- Carries two guide wheels of a robot that rolls on a pair of heating pipes. Axle and wheels turn together.
- Positions are measured along the axle from its middle.
- Two pillow blocks at ±180 mm, bore 25 mm, grip the axle with their own grub screws.
- Two acetal wheels, bore 20 mm and 72 mm wide, have their inner faces at ±238 mm. They must come off from the outer ends.
- A washer, 40 mm across, 6 mm thick and with a 10.5 mm hole, covers each wheel's outer face.
- The pipes' centre lines lie at ±275 mm; the contact wanders by 5 mm.
- Load: up to 1,000 N on either wheel, turning under it.
- Humid air. 100 a year.

The load hangs outside the bearings, so bending decides. With the contact 5 mm further out, it is 1,000 x 100 = 100,000 N mm at the pillow block, which gives 65 MPa on a 25 mm section. At the wheel's shoulder it is 42,000 N mm on 19.95 mm, or 54 MPa. C45 bears both with room for the sharp corner.

Bright bar of 25 mm fits the pillow blocks as bought, so only the ends are turned. Each seat of 19.95 mm slides into the wheel and leaves a shoulder that sets the wheel's inner face.

The seat is 71.8 mm long, 0.2 mm less than the wheel. The end washer therefore squeezes the acetal by that much, then seats on steel, so the screw stays tight and the wheel turns with the axle. Each end has an M10 thread, 22 mm deep. Zinc plating keeps off rust.

The model, in build123d:

```python
"""Idler axle."""

import math
from functools import cache
from build123d import *

TRAY_Z = 128
BLOCK_H = 36.5  # shaft height
BLOCK_BORE = 25  # shaft diameter
GAUGE, PIPE_D = 550, 51
TYRE_D = 200
AXLE_Z = TYRE_D / 2
RAIL_WHEEL_D = 130
RAIL_TOP = AXLE_Z - RAIL_WHEEL_D / 2
IDLER_Z = TRAY_Z - BLOCK_H
IDLER_D, IDLER_FLANGE, IDLER_RIM, IDLER_W = 2 * (IDLER_Z - RAIL_TOP), 148, 8, 72
IDLER_COVE, IDLER_PLAY = PIPE_D / 2 + 2.5, 3  # the cove wraps the pipe, and begins so far inside its crown
COVE_W = round(math.sqrt(IDLER_COVE**2 - (IDLER_COVE - (IDLER_FLANGE - IDLER_D) / 2) ** 2), 2)
IDLER_X = GAUGE / 2 - IDLER_PLAY - COVE_W - IDLER_RIM  # the wheel's inner face
IDLER_SHAFT, IDLER_SEAT = BLOCK_BORE, 20
HIGH = (Align.CENTER, Align.CENTER, Align.MAX)
UP = Rot(0, 0, 0)
DOWN = Rot(180, 0, 0)


def holes(d, points, on=UP, depth=None):
    """Holes square to the plane 'on': blind from it, or through a wall that lies at it."""
    with Locations(*[on * Pos(*p) for p in points]):
        Cylinder(d / 2, depth or 40, align=HIGH if depth else Align.CENTER, mode=Mode.SUBTRACT)


def outline(points, r=0):
    with BuildSketch() as shape:
        with BuildLine():
            Polyline(*points, close=True)
        make_face()
        if r:
            fillet(shape.vertices(), r)
    return shape.sketch


def turned(*points):
    """Revolves a half section, given as (diameter, z), about z."""
    revolve(Plane.XZ * outline([(d / 2, z) for d, z in points]), Axis.Z)


AXLE_TAP = 22
PITCH = {3: 0.5, 4: 0.7, 5: 0.8, 6: 1, 8: 1.25, 10: 1.5}


def tapped_end(m, z, deep, on=UP):
    """A blind thread down from z, and the drilled room under it."""
    holes(m, [(0, 0, z)], on, deep)
    holes(m - PITCH[m], [(0, 0, z)], on, deep + 3 * PITCH[m])


IDLER_END = IDLER_X + IDLER_W - 0.2  # the end washer squeezes the wheel so much, then seats on the axle


@cache
def make_idler_axle():
    seat = IDLER_SEAT - 0.05
    half = [(IDLER_SHAFT, IDLER_X - 0.5), (IDLER_SHAFT - 1, IDLER_X), (seat, IDLER_X), (seat, IDLER_END - 1), (seat - 2, IDLER_END), (0, IDLER_END)]
    with BuildPart() as axle:
        turned(*[(d, -z) for d, z in half[::-1]], *half)
        for end in (UP, DOWN):
            tapped_end(10, IDLER_END, AXLE_TAP, end)
    return axle.part


result = make_idler_axle()
```
